- Removable side of a guard round an engine's fan belts. It comes off for every belt change, and the fan also draws air through it.
- Datum: x rearward from the fan guard's back, y sideways and z up from the fan's axis.
- Opening to cover: x 0 to 180, z -460 to 140.
- The guard's top and floor end in upright lips 35 mm high, beyond the opening, with outer faces at y 413. Each has one M6 thread, at x 92.5, z 160 and -480.
- Rear wall: at x 170, edge at y 405. It rides on the engine and must stay free.
- Nearest belt: y 340. Fingers must not reach it.
- Wall lining: y 698.
- The same part serves both sides; 300 a year.

It has to come off quickly, so two M6 screws hold it, one in each lip. The panel is 670 mm high and covers both lips fully.

Slots 8 mm wide keep fingers out, and the nearest belt is 73 mm behind them. There are 106 slots of 71 × 8 mm, in two columns, which add 0.06 m² for the fan's air. A plain sheet would shut off that share.

So many slots weaken a 2 mm sheet. The two long edges are therefore folded outward by 16 mm. Folded that way, they leave the inner face flat against the lips and clear of the rear wall, which keeps its 8 mm to move.

The width of 179 mm leaves 1 mm to the fan guard. The pattern is symmetric about the panel's middle height, so the same piece, turned over, fits the other side. DC01 is laser cut, folded and powder coated.

CAD program (CadQuery, mm):

```python
"""Belt guard side. Two screws free it, and it comes out through a front door: the way to belts and tensioners.

Here x runs forward, and the fan guard's back lies at x = -337: the brief's x is -337 - x. y and z are the brief's.
"""

from math import ceil
import cadquery as cq

CLEAR = {4: 4.5, 5: 5.5, 6: 6.6, 8: 9, 10: 11, 12: 13.5, 16: 18}  # clearance hole for each thread
SHEET = 2
RELIEF = 5
SEAM = 1
GUARD_X = -337
BELT_GUARD_X = -517
GUARD_SLOT, GUARD_SLOT_L, GUARD_PITCH, GUARD_WEB, GUARD_EDGE = 8, 72, 11, 5, 14
GUARD_FOLD = 16
BELT_GUARD_HALF, GUARD_FLOOR_Z, GUARD_TOP_Z, GUARD_LIP, GUARD_LIP_BOLT = 415, -460, 140, 35, 20


def mid(span):
    return sum(span) / 2


def inset(span, by):
    return (span[0] + by, span[1] - by)


GUARD_SIDE, GUARD_FIELD_X = BELT_GUARD_HALF - SHEET, inset((BELT_GUARD_X, GUARD_X - RELIEF), GUARD_EDGE)

width = GUARD_X - SEAM - BELT_GUARD_X
height = GUARD_TOP_Z - GUARD_FLOOR_Z
length = height + 2 * GUARD_LIP
bottom = GUARD_FLOOR_Z - GUARD_LIP

# Folded channel, open towards +Y
inside = (
    cq.Workplane("XY", origin=(BELT_GUARD_X + SHEET, BELT_GUARD_HALF, bottom))
    .box(width - 2 * SHEET, GUARD_FOLD - SHEET, length, centered=False)
    .edges("|Z and <Y")
    .fillet(SHEET)
)
part = (
    cq.Workplane("XY", origin=(BELT_GUARD_X, GUARD_SIDE, bottom))
    .box(width, GUARD_FOLD, length, centered=False)
    .edges("|Z and <Y")
    .fillet(2 * SHEET)
    .cut(inside)
)

# Screw holes and finger-safe slots, through the web
web = cq.Workplane("XZ", origin=(mid(GUARD_FIELD_X), BELT_GUARD_HALF, mid((GUARD_FLOOR_Z, GUARD_TOP_Z))))
bolt_z = height / 2 + GUARD_LIP_BOLT
bolt_holes = web.pushPoints([(0, -bolt_z), (0, bolt_z)]).circle(CLEAR[6] / 2).extrude(SHEET)

room = GUARD_FIELD_X[1] - GUARD_FIELD_X[0] + GUARD_WEB
columns = ceil(room / (GUARD_SLOT_L + GUARD_WEB))
column_pitch = room // columns
rows = (height - 2 * RELIEF - GUARD_SLOT) // GUARD_PITCH + 1
slots = (
    web.rarray(column_pitch, GUARD_PITCH, columns, rows)
    .rect(column_pitch - GUARD_WEB, GUARD_SLOT)
    .extrude(SHEET)
)

result = part.cut(bolt_holes).cut(slots)
```
